Where two 7 mm cables leave the end cap of an electric cylinder, side by side at 11 mm, something must keep them from kinking and from pulling on the plugs inside. The cap's panel is 2.8 mm thick, with a round-ended window of 33 × 17 mm. A flat steel keeper with a 24 × 12 mm window lies 8.7 mm inside the panel's inner face, held by screws in two 6 mm posts, 45 mm apart. The cables are bent by hand during service in a dry hall. 500 cylinders are built a year.

Bending and gripping both call for rubber, here chloroprene, moulded in one piece round two core pins. The mould parts through both cable bores.

Inside the cap, a collar of 34 × 22 mm overlaps the window by 2.5 mm above and below, so a pull can't draw it out, and it passes between the posts. It is 9.2 mm long in a space of 8.7, so the keeper squeezes it by 0.5 mm and it can't rattle. The neck fills the window.

The bores are 6.6 mm for 7 mm cables, so they grip all along the 45 mm length. How hard a pull that holds is to be tested.

Outside, a tail 33 mm long narrows from 33 to 28 mm. Four grooves, 2 mm wide and 1 mm deep, make it more flexible, so the cables bend in a curve and not at the panel's edge.

The model, in FreeCAD:

```python
"""Strain relief."""

import FreeCAD as App
import Part
from FreeCAD import Vector

FRAME_L = 294
BRAKE_HOUSING_L = 64
RING_T = 8
ADAPTER_T = 12
PLATE_T = 8
COVER_L = 107
END_LOW = 10
PANEL_H = 1.5
END_BACK = 2.8
RELIEF_W = 33
RELIEF_TIP_W = 28
RELIEF_H = 17
RELIEF_OUT = 33
RELIEF_GROOVES, RELIEF_GROOVE_AT, RELIEF_GROOVE_PITCH, RELIEF_GROOVE_W, RELIEF_GROOVE_DEPTH = 4, 7, 6.5, 2, 1
RELIEF_COLLAR_W = 34
RELIEF_COLLAR_H = 22
RELIEF_SQUEEZE = 0.5
CABLE_D, CABLE_PITCH = 7, 11
CABLE_GRIP = 0.4  # the strain relief's bores are this much under the cable
X_FRAME = RING_T + ADAPTER_T
X_BRAKE_HOUSING = X_FRAME + FRAME_L
X_PLATE = X_BRAKE_HOUSING + BRAKE_HOUSING_L
X_COVER = X_PLATE + PLATE_T
X_END = X_COVER + COVER_L
X_RELIEF = X_END - RELIEF_SQUEEZE
RELIEF_ROOT = X_END + END_LOW + PANEL_H - X_RELIEF
RELIEF_L = RELIEF_ROOT + RELIEF_OUT


def both_sides(x, y):
    return [(x, y), (-x, y)]


def slot_wire(width, height, z):
    r = height / 2
    c = width / 2 - r
    return Part.Wire([
        Part.LineSegment(Vector(-c, -r, z), Vector(c, -r, z)).toShape(),
        Part.Arc(Vector(c, -r, z), Vector(c + r, 0, z), Vector(c, r, z)).toShape(),
        Part.LineSegment(Vector(c, r, z), Vector(-c, r, z)).toShape(),
        Part.Arc(Vector(-c, r, z), Vector(-c - r, 0, z), Vector(-c, -r, z)).toShape(),
    ])


def slot(width, height, z, length):
    return Part.Face(slot_wire(width, height, z)).extrude(Vector(0, 0, length))


def relief_width(z):
    return RELIEF_W - (RELIEF_W - RELIEF_TIP_W) * (z - RELIEF_ROOT) / RELIEF_OUT


def relief_skin():
    collar = slot(RELIEF_COLLAR_W, RELIEF_COLLAR_H, 0, RELIEF_ROOT - END_BACK)
    root = slot(RELIEF_W, RELIEF_H, 0, RELIEF_ROOT)
    tail = Part.makeLoft([
        slot_wire(RELIEF_W, RELIEF_H, RELIEF_ROOT),
        slot_wire(RELIEF_TIP_W, RELIEF_H, RELIEF_L),
    ], True, True)
    skin = collar.multiFuse([root, tail]).removeSplitter()
    for k in range(RELIEF_GROOVES):
        z = RELIEF_ROOT + RELIEF_GROOVE_AT + k * RELIEF_GROOVE_PITCH
        low = z - RELIEF_GROOVE_W / 2
        groove = Part.makeBox(2 * RELIEF_W, 2 * RELIEF_H, RELIEF_GROOVE_W, Vector(-RELIEF_W, -RELIEF_H, low))
        core = slot(relief_width(z) - 2 * RELIEF_GROOVE_DEPTH, RELIEF_H - 2 * RELIEF_GROOVE_DEPTH, low, RELIEF_GROOVE_W)
        skin = skin.cut(groove.cut(core))
    return skin


relief = relief_skin()
for x, y in both_sides(CABLE_PITCH / 2, 0):
    relief = relief.cut(Part.makeCylinder((CABLE_D - CABLE_GRIP) / 2, RELIEF_L + 2, Vector(x, y, -1)))

result = relief.removeSplitter()
Part.show(result)
```
